The outer wrap of a transformer coil. It holds the last winding in place and protects the coil in handling.

Along the axis, from the coil's middle:
- The coil is 24.4 mm in diameter, with three lengthwise ridges up to 1.3 mm high on the side that faces the pins. A fourth, 0.85 mm high, starts only at 8 mm, under the last winding.
- The last winding is a narrow band, 0.85 mm high, from 7.5 to 12.5 mm.
- Flanges stand at 16.35 mm on both sides; wires up to 1.0 mm thick climb beside them.

The pins are dip-soldered roughly 10 mm away after it is on, so it may catch a splash. The winding machine must be able to apply it, and it must hold at once.

A solder splash would go through polyester, so this is adhesive polyimide tape, wound on the coil's own spindle. It isn't the insulation between circuits, only a wrap, and two turns, 0.1 mm in all, are enough to hold the last winding.

The strip is 30 mm wide and centred, which leaves 1.35 mm at each flange for the wires.

Its shape comes from what it is pulled over. It follows the four ridges in taut flats and curves. The model draws the fourth along the whole strip; short of the narrow winding there is no wire under it, and the real tape lies down there. Along the axis it lies low up to 4.5 mm, climbs over the next 3 mm, and runs at full height from the start of the narrow winding to its own edge. One straight strip covers both levels without a cut, but not smoothly as drawn: a turn is 2π x 0.85 = 5.3 mm longer over the narrow winding than beside it, so the low part takes up the slack in small creases. A mere wrap can bear them.

The model, in CadQuery:

```python
"""Cover tape. Two turns of amber polyimide tape, ridged by the crossing ends and rising over the auxiliary winding."""

from itertools import groupby
from math import acos, atan2, cos, degrees, radians, sin
import cadquery as cq

TUBE_D = 19.7
NEAR, FAR = -1, 1
PRIMARY_LAYER = 1.0
AUX_LAYER = 0.85
AUX_Y = 7.5
FINE_LAYER = 0.45
SLEEVE_D = 1.3
TAPE_W, BARRIER_T, COVER_T, COVER_RAMP = 30.0, 0.15, 0.1, 3.0  # the leads rise between tape and flange
ABOVE, BELOW = 1, -1
LEADS = {
    "Inner secondary": (FAR, (16, 4, ABOVE), (24, 2, BELOW)),
    "Primary": (NEAR, (55, 2, ABOVE), (-15, 7, ABOVE)),
    "Outer secondary": (FAR, (54, 2, ABOVE), (61, 1, ABOVE)),
    "Auxiliary winding": (FAR, (-65, 8, ABOVE), (-40, 7, ABOVE)),
}


def across(y):
    """The plane square to the coil's axis at y; it looks toward -Y."""
    return cq.Workplane("XZ", origin=(0, y, 0))


def way(angle):
    return cq.Vector(cos(radians(angle)), sin(radians(angle)))


def outermost(rounds, angle):
    return max(rounds, key=lambda c: c[0].dot(way(angle)) + c[1])


def lying_on(rounds, angle, d):
    """The centre of a wire of size d that lies on the coil at this angle."""
    centre, r = outermost(rounds, angle)
    return centre + way(angle) * (r + d / 2)


def grown(rounds, t):
    return [(centre, r + t) for centre, r in rounds]


def crossed(rounds, name, d):
    """The same, with this winding's crossing end laid along it."""
    angle, _, _ = LEADS[name][2]
    return [*rounds, (lying_on(rounds, angle, d), d / 2)]


TUBE = [(cq.Vector(0, 0, 0), TUBE_D / 2)]
OVER_INNER = crossed(grown(TUBE, FINE_LAYER), "Inner secondary", SLEEVE_D)
UNDER_PRIMARY = grown(OVER_INNER, BARRIER_T)
OVER_PRIMARY = crossed(grown(UNDER_PRIMARY, PRIMARY_LAYER), "Primary", PRIMARY_LAYER)
UNDER_OUTER = grown(OVER_PRIMARY, BARRIER_T)
OVER_OUTER = crossed(grown(UNDER_OUTER, FINE_LAYER), "Outer secondary", SLEEVE_D)
UNDER_AUX = crossed(grown(OVER_OUTER, BARRIER_T), "Auxiliary winding", AUX_LAYER)
OVER_AUX = grown(UNDER_AUX, AUX_LAYER)


def section(y, rounds):
    """The outline of arcs and tangents that is drawn taut over these rounds."""
    touched = [c for c, _ in groupby(outermost(rounds, angle) for angle in range(-180, 181))]
    tangents = []
    for (p, r), (q, s) in zip(touched, touched[1:]):
        span = q - p
        out = degrees(atan2(span.y, span.x) - acos((r - s) / span.Length))
        tangents.append((p + way(out) * r, q + way(out) * s, out))

    first = tangents[0][0]
    outline = across(y).moveTo(first.x, first.y)
    for (centre, r), (_, start, a), (end, _, b) in zip(touched[1:], tangents, tangents[1:] + tangents[:1]):
        middle = centre + way(a + ((b - a) % 360) / 2) * r
        outline = outline.lineTo(start.x, start.y).threePointArc((middle.x, middle.y), (end.x, end.y))
    return outline.close().val()


rows = [(-TAPE_W / 2, UNDER_AUX), (AUX_Y - COVER_RAMP, UNDER_AUX), (AUX_Y, OVER_AUX), (TAPE_W / 2, OVER_AUX)]


def coil(t):
    """The coil under the tape, grown by t."""
    return cq.Workplane(obj=cq.Solid.makeLoft([section(y, grown(under, t)) for y, under in rows], True))


result = coil(COVER_T).cut(coil(0))
```
